Each of a drone's six propeller motors needs a body that joins it to the arm, a 40 mm carbon tube whose axis is z = 0 and whose end lies 53 mm short of the vertical shaft; a matching lower half, which holds the motor's controller, meets it at z = 0. It locates two 12 x 28 x 8 bearings with outer faces at z = 5 and 38, the upper one on a 1.4 mm wave spring, and a stator with a 36 mm bore and its lower face at z = 13, whose windings reach down to z = 10, while a magnet ring 92 mm across spins round the stator from z = 11 to 38.5 under a bell whose rim is at z = 41.5. Thrust reaches 216 N upward and torque 9.7 N m, cooling air and three phase leads must come up from below, spray and rain are constant, and the yearly need is 18,000.

The piece has to hold bearings true, carry stator heat away and grip a tube. Aluminium does all three, and 18,000 a year pays for a die. I cast it in A380 and machine only the post, the bearing seats and the holes.

A central post takes both bearings in 28.02 mm seats, so their outer rings slide in; the lower one is then bonded, and the upper stays free for the spring to preload both. The second seat is bored on a pilot in the first, which keeps them in line. The post is turned to 36 mm for the stator and still has 4 mm of wall round the seats.

A cup shields the magnet ring with 1.1 to 1.8 mm of clearance. Its floor is 3 mm thick, with four windows for air and phase leads.

The neck grips the tube over 59 mm. Its seat is 39.94 mm and its face is relieved by 0.8 mm, so four M4 screws close on the tube before the halves touch. A 4 mm rivet stops the motor turning round the arm.

CAD program (CadQuery, mm):

```python
"""Motor housing."""

import cadquery as cq

MOTOR_R = 927
TUBE_D = 40  # standard arm tube
LEAD_IN = 0.7  # chamfer at the mouth of a seat
CARBON_TUBE = (444, 874)
RIVET_SEAT = 22.8
RIVET_HOLE = 4.1
HOUSING_R, NECK_W, NECK_END, TUBE_STOP = 51, 26, -112, CARBON_TUBE[1] - MOTOR_R
FLANGE_H = 9
CUP_TOP = 38.5
CLAMP_GAP = 0.8
TUBE_SEAT = TUBE_D - 0.06  # the split clamp has its whole gap to close on the 40 mm arm tube
NECK_WINDOWS, NECK_RIVET = (-76, -96), -86
CLAMP_SCREWS = [(x, y) for x in (-100, -88) for y in (-29, 29)]
PAN_SCREWS = [(x, y) for x in (-26, 26) for y in (-26, 26)]
FLOOR_WINDOW = (25, 40, 8)
POST_D, POST_FOOT, POST_TOP, POST_SHOULDER = 36, 5, 38, 13
BEARING_D = 28
BEARING_W = 8
BEARING_SEAT = BEARING_D + 0.02
PRELOAD_H = 1.4  # a wave spring under the upper outer ring preloads both bearings with 40 N
SEAT_FLOORS = (POST_FOOT + BEARING_W, POST_TOP - BEARING_W - PRELOAD_H)


def turned(profile):
    """Revolves a profile of (radius, z)."""
    return cq.Workplane("XZ").polyline(profile).close().revolve(360, (0, 0, 0), (0, 1, 0))


def rod(d, z0, z1, d1=None):
    return turned([(0, z0), (d / 2, z0), ((d1 or d) / 2, z1), (0, z1)])


def block(x0, x1, width, z0, z1):
    return cq.Workplane("XY", origin=((x0 + x1) / 2, 0, z0)).rect(x1 - x0, width).extrude(z1 - z0)


def window(x, length, width, radius, z0, z1):
    """A rounded window, narrowing on its way down from z0 to z1."""
    plan = cq.Sketch().rect(length, width).vertices().fillet(radius).reset()
    plane = cq.Plane(origin=(x, 0, z0), xDir=(1, 0, 0), normal=(0, 0, -1))
    return cq.Workplane(plane).placeSketch(plan).extrude(z0 - z1, taper=3)


def housing_plan():
    """The motor's circle, flowing into the neck."""
    return (
        cq.Sketch()
        .circle(HOUSING_R)
        .push([(NECK_END / 2, 0)])
        .rect(-NECK_END, 2 * NECK_W)
        .reset()
        .clean()
        .vertices(cq.selectors.BoxSelector((1 - HOUSING_R, -NECK_W - 1, -1), (-1, NECK_W + 1, 1)))
        .fillet(40)
        .reset()
    )


def half_tube(d, x0, x1):
    """Half of a tube along x, above the parting, with draft on its ends."""
    ends = cq.Workplane("XY", origin=((x0 + x1) / 2, 0, 0)).rect(x1 - x0, 2 * d).extrude(d, taper=2)
    return cq.Workplane("YZ", origin=(x0 - 1, 0, 0)).circle(d / 2).extrude(x1 - x0 + 2).intersect(ends)


def clamp_lugs():
    x0, x1 = CLAMP_SCREWS[0][0], CLAMP_SCREWS[-1][0]
    lugs = (
        cq.Sketch()
        .push([((x0 + x1) / 2, 0)])
        .rect(x1 - x0, 64)
        .rect(x1 - x0 + 10, 56)
        .reset()
        .push(CLAMP_SCREWS)
        .circle(5.2)
        .reset()
        .clean()
    )
    return cq.Workplane("XY").placeSketch(lugs).extrude(FLANGE_H + 0.5, taper=2)


def motor_housing_casting():
    housing = (
        cq.Workplane("XY")
        .placeSketch(housing_plan())
        .extrude(FLANGE_H, taper=2)
        .union(clamp_lugs())
        .union(half_tube(TUBE_D + 6, NECK_END + 0.5, -40))
        .union(rod(100.6, FLANGE_H - 1, CUP_TOP, 99.4))
        .cut(rod(94.2, FLANGE_H, CUP_TOP, 95.6))
        .cut(half_tube(TUBE_SEAT, NECK_END - 3, TUBE_STOP + 0.8))
    )
    recess = (
        cq.Sketch()
        .circle(HOUSING_R - 4)
        .push([((TUBE_STOP - 3) / 2, 0)])
        .rect(3 - TUBE_STOP, 34)
        .reset()
        .clean()
    )
    housing = housing.cut(cq.Workplane("XY").placeSketch(recess).extrude(FLANGE_H - 3, taper=3))
    for x, y in PAN_SCREWS:
        housing = housing.union(rod(7.4, 0, FLANGE_H - 2, 8).translate((x, y, 0)))

    post = turned([
        (0, POST_FOOT), (19.5, POST_FOOT), (19.7, FLANGE_H - 2), (20.1, FLANGE_H),
        (19.9, POST_SHOULDER), (POST_D / 2 + 0.9, POST_SHOULDER),
        (POST_D / 2 + 0.3, POST_TOP - 1), (POST_D / 2 - LEAD_IN, POST_TOP), (0, POST_TOP),
    ])
    seat, middle = BEARING_D / 2, (POST_FOOT + POST_TOP) / 2
    lower, upper = SEAT_FLOORS
    core = turned([
        (0, POST_FOOT), (seat + LEAD_IN, POST_FOOT), (seat - 0.2, POST_FOOT + 0.9),
        (seat - 0.45, lower), (12.4, lower), (12, middle), (12.3, upper),
        (seat - 0.45, upper), (seat - 0.2, POST_TOP - 0.9), (seat + LEAD_IN, POST_TOP), (0, POST_TOP),
    ])
    housing = housing.union(post).cut(core)

    inner, outer, half = FLOOR_WINDOW
    floor_window = window((inner + outer) / 2, outer - inner, 2 * half, 4, FLANGE_H + 0.5, FLANGE_H - 4)
    for angle in (0, 90, 180, 270):
        housing = housing.cut(floor_window.rotate((0, 0, 0), (0, 0, 1), angle))
    for x in NECK_WINDOWS:
        housing = housing.cut(window(x, 10, 18, 3, 26, 16))
    return (
        housing
        .cut(block(NECK_RIVET - 6, NECK_RIVET + 6, 12, RIVET_SEAT, 26))
        .cut(block(NECK_END - 5, TUBE_STOP, 80, 0, CLAMP_GAP))
    )


post_turning = (
    cq.Workplane("XY", origin=(0, 0, POST_SHOULDER))
    .circle(POST_D / 2 + 5)
    .circle(POST_D / 2)
    .extrude(POST_TOP - POST_SHOULDER)
)
clamp_holes = cq.Workplane("XY").pushPoints(CLAMP_SCREWS).circle(4.5 / 2).extrude(FLANGE_H + 1)
pan_holes = cq.Workplane("XY").pushPoints(PAN_SCREWS).circle(3 / 2).extrude(FLANGE_H)  # M3

result = (
    motor_housing_casting()
    .cut(post_turning)
    .cut(rod(BEARING_SEAT, POST_FOOT, SEAT_FLOORS[0]))
    .cut(rod(BEARING_SEAT, SEAT_FLOORS[1], POST_TOP))
    .cut(rod(RIVET_HOLE, 0, RIVET_SEAT + 1).translate((NECK_RIVET, 0, 0)))
    .cut(clamp_holes)
    .cut(pan_holes)
)
```
